A spinning laser scanner must stand out over the front edge of a robot's deck. Design its mount, taking the scanner's axis as the datum.

- Scanner foot: 103.3 mm across, with a 1/4-20 thread 7.1 mm deep in the middle and two holes for 4 mm pins, 5.5 mm deep, 88.9 mm apart across the robot. Mass 0.83 kg.
- The deck's front edge is 43 mm behind the axis. M4 nuts under the deck lie 36 mm to each side, 57 and 73 mm behind the axis.
- A stop button on the deck begins 68 mm to the right.
- Fasteners in stock for the scanner: a 16 mm long button screw with a 1.6 mm washer, and pins 12 mm long.
- Someone may lean on the scanner's front with 150 N.
- The scanner must return to the same heading after removal. 50 a year.

A hand on the scanner's front acts about 95 mm ahead of the deck's edge: 150 N x 95 mm = 14 N·m. An 8 mm plate, 92 mm wide there, sees about 14 MPa, so it hardly bends and the scanner stays level.

The thickness also suits the screw. Of its 16 mm, washer and plate use 9.6, and 6.4 mm engage in a thread 7.1 mm deep, without touching the bottom.

Under the scanner the plate is a 100 mm disc, just inside the foot's outline. Behind, it runs back 83 mm to cover the four deck screws, and its 46 mm half width passes the stop button. Two pins pressed into 3.97 mm holes fix the heading.

The outline is lasered from 6061. The pin and screw holes are drilled afterwards, and the pin holes are then reamed to 3.97 mm, because a press fit needs a truer hole than the laser or a drill alone leaves in 8 mm plate.

CAD program (CadQuery, mm):

```python
"""LiDAR plate."""

import math

import cadquery as cq

SIDES = (1, -1)
CLEAR = {3: 3.4, 4: 4.5, 5: 5.5, 6: 6.6, 8: 9}
DOWEL_PRESS = 0.03
END_SCREW_X, END_SCREW_YS = 36, (254, 238)
LIDAR_Y = -311
LIDAR_PINS = 88.9
LIDAR_PIN_D = 4
MOUNT_T, MOUNT_D, MOUNT_W, MOUNT_REAR = 8, 100, 92, -228
MOUNT_SCREWS = [(s * END_SCREW_X, -y) for s in SIDES for y in END_SCREW_YS]

rear = MOUNT_REAR - LIDAR_Y
neck_y = math.sqrt((MOUNT_D / 2) ** 2 - (MOUNT_W / 2) ** 2)

plate = (
    cq.Workplane("XY")
    .moveTo(MOUNT_W / 2, neck_y)
    .threePointArc((0, -MOUNT_D / 2), (-MOUNT_W / 2, neck_y))
    .lineTo(-MOUNT_W / 2, rear)
    .lineTo(MOUNT_W / 2, rear)
    .close()
    .extrude(MOUNT_T)
    .edges("|Z")
    .fillet(8)
)
plate = (
    plate.faces(">Z")
    .workplane(origin=(0, 0, MOUNT_T))
    .pushPoints([(0, 0)])
    .hole(CLEAR[6])
    .pushPoints([(s * LIDAR_PINS / 2, 0) for s in SIDES])
    .hole(LIDAR_PIN_D - DOWEL_PRESS)
    .pushPoints([(x, y - LIDAR_Y) for x, y in MOUNT_SCREWS])
    .hole(CLEAR[4])
)

result = plate
```
